Please design the post that carries an electronics shelf above the floor of a mobile robot. Four posts stand at the corners of a 240 x 170 mm rectangle. Floor and shelf are both 6 mm polycarbonate with 5.5 mm holes, and the clear gap between them is 110 mm.

The shelf with its controller and radio weighs about 1.1 kg, centred some 125 mm above the floor. Collisions give jolts of 3 g sideways. M5 x 16 screws come from below the floor and from above the shelf, and the shelf has to come off for service while the posts stay put. It's dry and indoors. Four posts a year.

The gap fixes the length at 110 mm. What remains is a foot wide enough not to rock and a thread that lasts.

A 3 g jolt on 1.1 kg is 32 N, or 8 N a post. At 125 mm that tips the foot with 1 N·m. On a 12.7 mm rod the edge lies about 6 mm from the screw, so the screw feels some 170 N, which is little for an M5. The same width spreads the clamping force on the soft polycarbonate.

Each end is tapped M5, 12 mm deep, with the drill going 4 mm further. A 16 mm screw through a 6 mm sheet enters 10 mm, two diameters, which suits a thread in aluminium that is undone for service. Separate threads at each end let the shelf come off without loosening the post.

The posts are turned from 6061-T6 bar, faced square at both ends, with 0.3 mm chamfers.

CAD program (FreeCAD, mm):

```python
"""Shelf standoff."""

import FreeCAD as App
import Part
from FreeCAD import Vector

IN = 25.4
CORE = {2: 1.6, 4: 3.3, 5: 4.2, 6: 5, 8: 6.8, 10: 8.5}  # tap drills
TAP_LEAD = 4  # drilled depth beyond a blind thread
STANDOFF_D = IN / 2
STANDOFF_THREAD = 12
SHELF_H = 110
Z = Vector(0, 0, 1)


def tapped_hole(body, size, depth, point, normal):
    """A blind thread with the drilled lead beyond it."""
    body = body.cut(Part.makeCylinder(size / 2, depth, point, -normal))
    return body.cut(Part.makeCylinder(CORE[size] / 2, depth + TAP_LEAD, point, -normal))


diameter = STANDOFF_D
length = SHELF_H
size = 5
depth = STANDOFF_THREAD

rod = Part.makeCylinder(diameter / 2, length)
rod = rod.makeChamfer(0.3, [e for e in rod.Edges if isinstance(e.Curve, Part.Circle)])
for point, normal in ((Vector(0, 0, 0), -Z), (Vector(0, 0, length), Z)):
    rod = tapped_hole(rod, size, depth, point, normal)

result = rod
Part.show(result)
```
